In this insert of our waterjet head, a 0.33 mm water jet at about 900 m/s sucks in garnet and carries it into the mixing tube. Garnet is 80 mesh, at 0.35 kg/min. We need 200 a year.

Heights run up the jet from the mixing tube's upper end, where the tube, 7.14 mm across, meets the insert.
- The holder has a 12 H7 bore with its floor at 3. An 8.7 mm recess goes on down through the floor.
- The orifice mount rests on top at 15.8. Its stem, 7 mm across, reaches 2 mm lower.
- Garnet arrives through a 4 mm bore. Its axis meets the jet at 7.8 and rises 30 degrees outward.
- Opposite the garnet, an M4 set screw at 10.8 can fix the insert's direction.
- A union nut pulls the holder up against the orifice mount. Its thread reaches 7.5 mm down over the holder's neck.

The orifice presses down with 11.4 kN. Users change the insert at the machine and must not be able to fit it upside down.

Garnet would soon cut steel away here, so the insert is tungsten carbide. Ordinary drills don't cut it, so a sintered blank is spark eroded and ground.

- **Outside:** 11.97 mm, sliding in the 12 mm bore. An 8.6 mm nose, 3 mm long, drops into the recess. The other end is too wide for it, but this doesn't yet keep users from fitting the insert upside down. It then stands on the floor 3 mm too high, and the mount, with its stem on the nose, 3 + 2 = 5 mm. The union nut still catches on 2.5 mm of thread. The nose must become 5.5 mm long and the holder's floor rise to 5.5: the mount then stands 7.5 mm too high, and the nut can't catch.
- **Mixing space:** 5 mm across and 12 mm high. The garnet port, 4 mm to match the supply, meets its wall up to 11.6 mm and so opens wholly below the roof.
- **Roof:** 1.6 mm of carbide with a 2 mm hole. It passes the jet and shields the orifice mount from garnet.
- **Top recess:** 7.1 x 2.2 mm, so the mount rests on its rim and not on its stem.
- **Flat:** 5.6 mm from the axis and 6 mm high. The set screw on it turns the port to the garnet inlet.

The seat carries 11.4 kN on about 42 mm², or 270 MPa, which is little for carbide in compression.

CAD program (build123d, mm):

```python
"""Mixing chamber."""

from build123d import *

PLAY = 0.03
STAND_OFF = 4
MIXER_L = 76.2
CHAMBER_D, CHAMBER_Z, CHAMBER_NOSE = 12, STAND_OFF + MIXER_L, (8.6, 3)  # its nose drops into the holder's recess; 3 is too short to keep it from being fitted upside down
INSERT_D, CHAMBER_BORE, CHAMBER_THROAT, CHAMBER_ROOF, GARNET_BORE = CHAMBER_D - PLAY, 5, 2, 12, 4
CHAMBER_FLAT, CHAMBER_FLAT_L, CHAMBER_FLAT_Z = 5.6, 6, 91  # the set screw on it lines up the garnet port
ORIFICE_Z = 96
ORIFICE_STEM = (7, 2)
ORIFICE_RECESS = ORIFICE_STEM[0] + 0.1, ORIFICE_STEM[1] + 0.2
NIPPLE_Z = 88
NIPPLE_LEAN = 30
NIPPLE_SEAT = 16
NIPPLE_IN = 7
UP, DOWN = (Align.CENTER, Align.CENTER, Align.MIN), (Align.CENTER, Align.CENTER, Align.MAX)
FLIP = Rot(180, 0, 0)
FRONT = Rot(-90, 0, 0)
BACK = Rot(90, 0, 0)


def up(z):
    return Pos(0, 0, z)


def profile(*points):
    """A section in the XZ plane; for a turned piece, (radius, height) points."""
    with BuildSketch(Plane.XZ) as section:
        with BuildLine():
            Polyline(*points, close=True)
        make_face()
    return section.sketch


def bore(places, d, depth):
    """Holes that go down from each place."""
    with Locations(*places):
        Cylinder(d / 2, depth, align=DOWN, mode=Mode.SUBTRACT)


GARNET_WAY = up(NIPPLE_Z) * FRONT * Rot(NIPPLE_LEAN, 0, 0)  # its Z runs from the jet out through the garnet inlet
GARNET_DEPTH = NIPPLE_SEAT - NIPPLE_IN
GARNET_PORT = up(-CHAMBER_Z) * GARNET_WAY * up(GARNET_DEPTH)

r, nose, step, h = INSERT_D / 2, CHAMBER_NOSE[0] / 2, CHAMBER_NOSE[1], ORIFICE_Z - CHAMBER_Z
with BuildPart() as chamber:
    revolve(profile((0, 0), (nose, 0), (nose, step), (r - 0.3, step), (r, step + 0.3), (r, h - 0.3), (r - 0.3, h), (0, h)), Axis.Z)
    bore([FLIP], CHAMBER_BORE, CHAMBER_ROOF)
    bore([up(h)], *ORIFICE_RECESS)
    Hole(CHAMBER_THROAT / 2)
    bore([GARNET_PORT], GARNET_BORE, GARNET_DEPTH)
    with Locations(up(CHAMBER_FLAT_Z - CHAMBER_Z) * BACK * up(CHAMBER_FLAT)):
        Box(INSERT_D, CHAMBER_FLAT_L, INSERT_D, align=UP, mode=Mode.SUBTRACT)

result = chamber.part
```
